A pair of meter terminals on a transformer needs a sealable cover. Datum: centre of the terminal block's top; x along it, y out towards the case's edge, z up, in mm.

- Block: 33.5 x 13, 5 high, its outer side flush with the case's edge.
- At x = ±10: towers 9.8 square, 4.5 high, with live studs up to z = 15.9.
- At the centre: an M3 standoff, 5.5 across flats, top at z = 6. It must be insulated from the studs.
- Fixing: an M3 screw whose neck seats at z = 18. Below are 10.5 of 2.3 mm waist and 5.5 of thread. It must stay with the cover when undone.
- The screw's 1.5 mm sealing hole lies at z = 19.4, along y.
- Cables up to 6 mm² leave past the edge, towards -z.
- No 12 mm finger may reach the studs; the connections stay visible.
- 40,000 a year.

Visible connections call for a clear plastic, so the cover is injection moulded in PC V0 with 1.4 mm walls. The screw sets its top at z = 18, which clears the studs by 0.7 mm.

Two domed hoods, 15.6 mm wide, carry the cables over the edge and reach 5 mm down beside the block. Their mouths are 8.4 mm deep, so a 12 mm finger cannot enter. They open along the mould's pull.

A central cell with 1 mm walls encloses standoff and screw and separates them from the studs. The cell fits between the towers with 0.2 mm play each side, which locates the cover along the block.

The top is tapped M3. The screw's tip is wound through once; after that the waist slides freely and the thread cannot drop out. An eye beside the screw has a 1.5 mm hole at the same height as the screw's, formed by a side pin.

CAD program (CadQuery, mm):

```python
"""Cover."""

from math import cos, radians, sin, tan
import cadquery as cq

DRAFT = 0.6
EDGE_R = 0.5
SLOPE = tan(radians(DRAFT))
M3 = 3
PLINTH_L, PLINTH_W, PLINTH_H = 33.5, 13, 5
COVER_H, COVER_WALL, SKIRT_PLAY = 18, 1.4, 0.3
CELL_W, CELL_WALL = 9.8, 1
HOOD_W, HOOD_R, HOOD_Y, HOOD_Z = 15.6, 12.4, 3.8, 5
EYE_X, EYE_L, EYE_T, EYE_H, SEAL_WIRE_D = -11, 4, 2.8, 3.4, 1.5
NECK_H = 2.8


def drafted(length, width, z0, z1, radius=0, opens=False):
    """A block from z0 to z1 that has its sizes at z = 0 and narrows upward by the draft, or opens."""
    start, end = (z1, z0) if opens else (z0, z1)
    grow = SLOPE * (start if opens else -start)
    outline = cq.Sketch().rect(length + 2 * grow, width + 2 * grow)
    if radius:
        outline = outline.vertices().fillet(radius + grow).reset()
    return cq.Workplane("XY", origin=(0, 0, start)).placeSketch(outline).extrude(end - start, taper=DRAFT)


def cover_form(inset):
    """The cover's box and its two domed cable hoods, inset from the outside."""
    radius = HOOD_R - inset
    hood = (
        cq.Workplane("XZ", origin=(0, HOOD_Y, 0))
        .moveTo(0, -PLINTH_H)
        .lineTo(radius + SLOPE * (HOOD_Z + PLINTH_H), -PLINTH_H)
        .lineTo(radius, HOOD_Z)
        .threePointArc(
            (radius * cos(radians(45)), HOOD_Z + radius * sin(radians(45))),
            (0, HOOD_Z + radius),
        )
        .close()
        .revolve(180, (0, 0, 0), (0, 1, 0))
        .intersect(drafted(HOOD_W - 2 * inset, 4 * HOOD_R, -PLINTH_H, COVER_H))
    )
    hood_x = (PLINTH_L - HOOD_W) / 2
    return (
        drafted(PLINTH_L - 2 * inset, PLINTH_W - 2 * inset, -PLINTH_H, COVER_H - inset)
        .faces(">Z")
        .edges()
        .fillet(EDGE_R)
        .union(hood.translate((-hood_x, 0, 0)))
        .union(hood.translate((hood_x, 0, 0)))
    )


hole = M3

cover = cover_form(0).cut(cover_form(COVER_WALL))
cover = cover.cut(
    cq.Workplane("XY").rect(2 * PLINTH_L, PLINTH_W + 2 * SKIRT_PLAY).extrude(-PLINTH_H)
)  # the hoods reach down beside the plinth
cover = cover.union(
    drafted(CELL_W, PLINTH_W - 2 * (COVER_WALL - CELL_WALL), 0, COVER_H - COVER_WALL / 2, opens=True)
)  # a cell walls pillar and screw off from the terminals
cover = cover.cut(
    drafted(CELL_W - 2 * CELL_WALL, PLINTH_W - 2 * COVER_WALL, 0, COVER_H - COVER_WALL, EDGE_R)
)
cover = cover.cut(
    cq.Workplane("XY").circle(hole / 2).extrude(2 * COVER_H)
)  # the screw's threaded tip is wound through this thread, and keeps the screw captive

# eye for the sealing wire
cover = cover.union(drafted(EYE_L, EYE_T, 0, EYE_H).translate((EYE_X, 0, COVER_H)))
cover = cover.cut(
    cq.Workplane("XZ", origin=(EYE_X, 0, COVER_H + NECK_H / 2))
    .circle(SEAL_WIRE_D / 2)
    .extrude(EYE_T / 2, both=True)
)

result = cover
```
